This propeller turns clockwise, seen from above, under a small drone's motor and blows downward through a duct. The duct's throat is 66.6 mm across, and the drone gets bumped, so the tips need some distance from it. The motor offers a flat seat 8.4 mm across, a centring spigot of 1.5 mm, 4 mm long, and two M2 threads 5 mm apart; the screws are 7 mm long and should enter the threads by 2.5 mm. The propeller must lift 2.8 N at 50,000 rpm, from a motor good for 15.6 mN·m continuously and 20.8 mN·m in bursts. It will strike things now and then, and crews replace it on set. Two go on each drone, 10,000 a year before spares.

It takes knocks and gets replaced, so it is moulded in polycarbonate, which bends before it breaks. Three blades reach 63 mm across and leave 1.8 mm to the throat.

The blades are cambered aerofoils, 12.5 mm wide at mid-span. They thin from 2.2 mm at the hub to 1.2 mm outboard. I estimate 18 mN·m for the lift, within the motor's burst torque but above its continuous one.

At full speed a 0.41 g blade pulls 0.00041 × 5236² × 0.0163 = 183 N, or 11 MPa over some 16 mm² at the root. The sections' centroids lie level, so this pull doesn't bend the root.

The trailing edge is 0.35 mm over the outer half. Our moulding doesn't fill this plastic below 1 mm, so the edge is moulded thicker and milled down. The hub's 2.1 mm screw holes would break the same limit if they were moulded: they leave only 0.68 mm to the bore and, at the hub's ends, 0.57 mm to its side. So the hub is moulded with its bore alone, and these two holes are drilled afterwards. The hub is 4.5 mm tall, which leaves the screws their 2.5 mm of thread, and its 1.54 mm bore centres on the spigot.

CAD program (CadQuery, mm):

```python
"""Propeller CW."""

import math
import cadquery as cq

M2_CLEAR = 2.2
CAP_HUB_D = 8.4
SPIGOT_D = 1.5
HUB_H, PROP_SCREWS, BLADE_Z, BLADE_CAMBER, BLADE_CREST, BLADE_POINTS = 4.5, 5, -2.1, 0.04, 0.15, 12
BLADE_TAPER = 0.85  # from the thickest place to the trailing edge, which is 0.35 on the outer half
BLADE_AXIS = 0.47  # of the chord: the sections' centroids lie level, so that the blade's own pull, 180 N at top speed, doesn't bend its root
BLADE = [(2, 3.3, -3.2, 2, 2.4), (4.5, 4.3, -3.9, 2.4, 2.2), (7, 5.2, -4.6, 2.7, 1.9), (9.5, 5.9, -5.2, 2.9, 1.6), (12, 6.4, -5.7, 3, 1.4), (14.5, 6.6, -5.9, 3, 1.3), (17, 6.6, -5.9, 3, 1.25),
         (19.5, 6.5, -5.8, 2.9, 1.2), (22, 6.2, -5.6, 2.75, 1.2), (24.3, 5.9, -5.3, 2.55, 1.2), (26.3, 5.6, -5.1, 2.35, 1.2), (28, 5.3, -4.8, 2.15, 1.2), (29.3, 4.8, -4.6, 1.95, 1.2),
         (30.2, 4.2, -4.5, 1.75, 1.2), (30.8, 3.3, -4.4, 1.55, 1.2), (31.2, 2.2, -4.4, 1.3, 1.2)]


def blade_point(row, f, share):
    """The point (x, z) at the fraction f of the chord: share 1 is on the blade's back and -1 on its face."""
    radius, lead, trail, drop, thick = row
    nose, aft = min(max(f / BLADE_CREST, 0), 1), max(f - BLADE_CREST, 0) / (1 - BLADE_CREST)
    depth = thick * math.sqrt(nose * (2 - nose)) - BLADE_TAPER * aft ** 3
    mean = BLADE_Z + drop * (BLADE_AXIS - f) + 4 * BLADE_CAMBER * (lead - trail) * (f * (1 - f) - 0.19)
    return (lead + (trail - lead) * f, mean + share * depth / 2)


def blade_section(row):
    """A cambered aerofoil, from the thin trailing edge over the back and round the elliptical nose."""
    steps = range(-BLADE_POINTS, BLADE_POINTS + 1)
    points = [blade_point(row, (k / BLADE_POINTS) ** 2, 1 if k < 0 else -1) for k in steps]
    return cq.Workplane("XZ", origin=(0, row[0], 0)).spline(points, parameters=list(steps)).close().val()


def make_propeller_cw():
    """Three blades, 63 across, turning clockwise from above; the seat is at z = 0."""
    blade = cq.Workplane(obj=cq.Solid.makeLoft([blade_section(row) for row in BLADE]))
    r = CAP_HUB_D / 2
    propeller = (
        cq.Workplane("XZ")
        .polyline([(0, 0), (r - 0.08, 0), (r, -HUB_H / 2), (r - 0.08, -HUB_H), (0, -HUB_H)])
        .close()
        .revolve(360, (0, 0, 0), (0, 1, 0))
    )
    for angle in (0, 120, 240):
        propeller = propeller.union(blade.rotate((0, 0, 0), (0, 0, 1), angle))
    spigot = cq.Workplane("XY").circle(SPIGOT_D / 2 + 0.02).extrude(-HUB_H)
    # drilled after moulding, since the walls beside them are too thin to fill
    screws = (
        cq.Workplane("XY")
        .pushPoints([(PROP_SCREWS / 2, 0), (-PROP_SCREWS / 2, 0)])
        .circle(M2_CLEAR / 2 - 0.05)
        .extrude(-HUB_H)
    )
    return propeller.cut(spigot).cut(screws)


result = make_propeller_cw()
```
